Six power transistors hang under a servo's circuit board and have to give their heat to the aluminium cover below.

Coordinates are from the middle of the case, heights from the cover's inner floor. Each transistor is 3.3 mm square. They stand at x 7.3 and 12, y 0 and ±4.2, with their faces at a height of 1.2 mm; expect some spread in that height from board and solder. Motor pins come through the board to the same height at x 15.7 (0.8 mm thick), at x 2.9, and at x 7.4, y -7 (0.4 mm thick). Keep clear of them.

The part must conduct heat but not electricity, and must not press hard enough to bend a 1 mm board. It should stay on the cover while the cover is fitted from below. The bridge carries up to 7 A. 5,000 servos are made a year.

The gap varies from servo to servo, so the part has to be soft. A hard insulator with paste would touch the highest transistor and miss the rest. I choose a ceramic-filled silicone sheet, 1.5 mm thick. Closing the cover squeezes it to 1.2 mm, or 20%, which takes up the spread in height with little force on the board.

One pad serves all six. The transistors cover 8.0 x 11.7 mm, and the pad is 9 x 12.4 mm, centred at x 9.65. It overlaps them by 0.5 mm along x and 0.35 mm along y, so it can lie slightly off and still cover every face. The nearest pin is 0.6 mm away, which leaves room for the silicone to bulge.

It is die-cut from sheet with corners of 1 mm radius. Its own tack holds it on the cover until the screws are tight.

CAD program (CadQuery, mm):

```python
"""Thermal pad. The origin lies in the middle of its lower face, which sits on the cover's floor at x 9.65, y 0 from the middle of the case."""

import cadquery as cq

PAD_L, PAD_W, PAD_T, PAD_R = 9, 12.4, 1.5, 1  # thermal pad, squeezed to 1.2

pad = (
    cq.Workplane("XY")
    .box(PAD_L, PAD_W, PAD_T, centered=(True, True, False))
    .edges("|Z")
    .fillet(PAD_R)
)

result = pad
```
